- Holds a side camera steady behind the plastic cover of a van's nose, one on each side.
- Datum: the front face and centre line of an upright aluminium post, 25 mm square.
- The camera's axis lies 35 mm ahead of that face. There the cover's inner surface is 60 mm outboard of the post's centre, and it runs outward by 3 degrees toward the rear.
- The camera has an M22 barrel with two flats 20 mm apart. It passes through the 3 mm cover, and a nut 27 mm across flats clamps everything from inside.
- The camera weighs 45 g. It must not turn or lose its aim when the road shakes it or the cover warms.
- Dry space. Yearly need: 6,000.

The camera should aim with the post and not with the cover, which moves as it warms. An angle of 4 mm aluminium 5052-H32 does this: one leg lies across the post's front, where it is welded, and the other lies behind the cover with 0.1 mm of play. The bend follows the cover's 3 degrees, so the nut clamps flat.

The hole is 22.5 mm with flats at 20.1, which keep the barrel from turning. The bracket is 44 mm high and ends 22 mm ahead of the camera's axis, enough to seat the nut. The other leg stays about 15 mm clear of the nut.

The part is the same above and below its middle. Turned over, it fits the other side, so one laser-cut blank and one bend serve both.

The part in build123d (millimetres):

```python
"""Cheek bracket, for the left side. Reaches from the post to the camera in the nose's side cover, the cheek.

x runs outboard from the van's middle, y rearward from the front axle, and z up from the camera's axis.
The post's centre line is at x = 590 and its front face at y = 105.
"""

import math
from build123d import *

BOX_FRONT = 130
NOSE_Y, NOSE_FLAT, NOSE_CORNER, NOSE_SWEEP, NOSE_SEAT, NOSE_BOW, NOSE_TAPER = -460, 500, 100, 12, 60, 1900, 3
BELT_Z = 700
RAKE = 2
SHELL = 3
CHEEK_CAMERA = (70, 1190)
CAMERA_FLATS = 20
CAMERA_PLATE_T = 4
POST = 25
BRACKET_PLAY = 0.1
CAMERA_HOLE = 22.5
Z = Vector(0, 0, 1)
SUB = Mode.SUBTRACT
CUT_TO = Mode.INTERSECT


def tan(degrees):
    return math.tan(math.radians(degrees))


def outline(*points):
    """A polygon; a third number rounds that corner."""
    with BuildSketch() as sketch:
        Polygon(*(p[:2] for p in points), align=None)
        for radius in sorted({p[2] for p in points if len(p) == 3}):
            fillet([v for v in sketch.vertices() if any(p[2:] == (radius,) and math.dist(p[:2], (v.X, v.Y)) < 1e-4 for p in points)], radius)
    return sketch.sketch


def bent(thickness, radius, *points):
    """The section of a bent sheet; the metal lies to the left of the line through the points."""
    line = [Vector(*p) for p in points]
    ways = [(b - a).normalized() for a, b in zip(line, line[1:])]
    near, far = [], []
    for p, a, b in zip(line, [ways[0], *ways], [*ways, ways[-1]]):
        q, turn = p + Z.cross(a + b) * thickness / (1 + a.dot(b)), round(a.cross(b).Z, 6)
        near.append((p.X, p.Y, radius + thickness * (turn > 0)) if turn else (p.X, p.Y))
        far.append((q.X, q.Y, radius + thickness * (turn < 0)) if turn else (q.X, q.Y))
    return outline(*near, *reversed(far))


def pad(sketch, start, end, plane=Plane.XY, mode=Mode.ADD):
    extrude(plane.offset(start) * sketch, end - start, dir=plane.z_dir, mode=mode)


def keyed_hole(start, end, at=(0, 0), plane=Plane.XY, mode=SUB):
    """Its two flats keep a camera from turning."""
    with BuildSketch() as sketch, Locations(at):
        Circle(CAMERA_HOLE / 2)
        Rectangle(CAMERA_HOLE + 1, CAMERA_FLATS + 0.1, mode=CUT_TO)
    pad(sketch.sketch, start, end, plane, mode)


def nose_line(front, inset=0, wider=0):
    """The left half of the nose's plan, from the middle of the front rearward."""
    with BuildLine():
        flat = Line((0, front + inset), (NOSE_FLAT + wider, front + inset))
        corner = JernArc(flat @ 1, flat % 1, NOSE_CORNER - inset, 90 - NOSE_SWEEP)
        seat = Line(corner @ 1, corner @ 1 + (corner % 1) * NOSE_SEAT)
        bow = JernArc(seat @ 1, seat % 1, NOSE_BOW - inset, NOSE_SWEEP - NOSE_TAPER)
        taper = Line(bow @ 1, bow @ 1 + (bow % 1) * 300)
    return [flat, corner, seat, bow, taper]


def on_flank(front, inset, y, z):
    """A place on the nose's left flank: z outward, y up."""
    start = nose_line(front, inset)[-1] @ 0
    along = Vector(tan(NOSE_TAPER), 1, 0)
    return Plane(start + along * (y - start.Y) + Z * z, along, along.cross(Z)).location


def raked(z):
    return NOSE_Y + (z - BELT_Z) * tan(RAKE)


REAR_POST_X = 590

front, back = raked(CHEEK_CAMERA[1]), BOX_FRONT - POST
start, corner = (tuple(on_flank(front, SHELL + BRACKET_PLAY, y, 0).position)[:2] for y in (CHEEK_CAMERA[0] - 22, back))
with BuildPart() as bracket:
    pad(bent(CAMERA_PLATE_T, 5, start, corner, (REAR_POST_X - POST / 2, back)), -22, 22)
    keyed_hole(-10, 0, plane=Plane(on_flank(front, 0, CHEEK_CAMERA[0], 0)))

result = bracket.part
```
